A car connector's nose needs a ring that keeps water out where it enters a header bore of 11.1 x 6.5 mm with R2 corners. The ring sits in a groove 3.4 mm long whose floor is 8.8 x 4.2 mm with R0.85 corners, on the same axis as the bore, and to get there it must pass over a step of 10.6 x 5.9 mm, R1.7. It has to hold 0.5 bar for 10 s and survive -40 to 125 °C while the header slides over it with little force; 2,000,000 are needed a year.

Silicone stays elastic over the whole temperature range, and as a liquid it moulds quickly in many cavities. The radial gap is 1.15 mm all round, so one section serves flats and corners.

That section is 1.6 mm thick across its lips, which gives (1.6 - 1.15) / 1.6 = 28% squeeze. Two rounded lips outside, 0.75 mm high, bend and flatten where a solid band would need far more mating force. Two lower lips inside, 0.25 mm high, grip the groove's floor.

Relaxed, the inner lips measure 8.6 x 4.0 mm. Going over the step stretches them from about 23.9 to 30.1 mm round, or 26%, which silicone takes easily. The length of 3.3 mm leaves 0.1 mm in the groove. The mould parts at an end face, so no flash crosses a lip.

The part in CadQuery (millimetres):

```python
"""Radial seal."""

import cadquery as cq

SEAT = (8.8, 4.2, 0.85)
SEAL_L, SEAL_BODY, SEAL_LIP, SEAL_PITCH = 3.3, (0.15, 0.75), (0.75, 0.9, 0.35), 1.3  # for the header's 11.1 x 6.5 bore
INNER_LIP = (0.25, 0.9, 0.3)  # grips the seat


def both(width, middle=0):
    return middle - width / 2, middle + width / 2


def outline(points):
    """A polygon; a point's third number is its radius."""
    corners = [p[:2] for p in points]
    sketch = cq.Sketch().polygon([*corners, corners[0]])
    for u, v, radius in (p for p in points if len(p) == 3):
        sketch = sketch.reset().vertices(cq.selectors.NearestToPointSelector((u, v, 0))).fillet(radius)
    return sketch.reset()


def lips(base, way, lip, pitch, length):
    """Two rounded lips on a face of that length, as (along, out) points."""
    high, foot, crest = lip
    tip = base + way * high
    return [point for x in both(pitch, length / 2) for point in ((x - foot / 2, base), (x - crest / 2, tip, crest / 2.5), (x + crest / 2, tip, crest / 2.5), (x + foot / 2, base))]


def band(size, section):
    """A section (along, out) swept round an oval."""
    width, height, radius = size
    y, z = width / 2, height / 2
    path = (
        cq.Workplane("YZ")
        .moveTo(radius - y, z)
        .lineTo(y - radius, z)
        .tangentArcPoint((y, z - radius), relative=False)
        .lineTo(y, radius - z)
        .tangentArcPoint((y - radius, -z), relative=False)
        .lineTo(radius - y, -z)
        .tangentArcPoint((-y, radius - z), relative=False)
        .lineTo(-y, z - radius)
        .tangentArcPoint((radius - y, z), relative=False)
        .close()
    )
    return cq.Workplane("XZ", origin=(0, radius - y, z)).placeSketch(outline(section)).sweep(path)


inner, outer = SEAL_BODY
inside = [(0, inner), *lips(inner, -1, INNER_LIP, SEAL_PITCH, SEAL_L), (SEAL_L, inner)]

result = band(SEAT, [(0, outer), *lips(outer, 1, SEAL_LIP, SEAL_PITCH, SEAL_L), (SEAL_L, outer), *inside[::-1]])
```
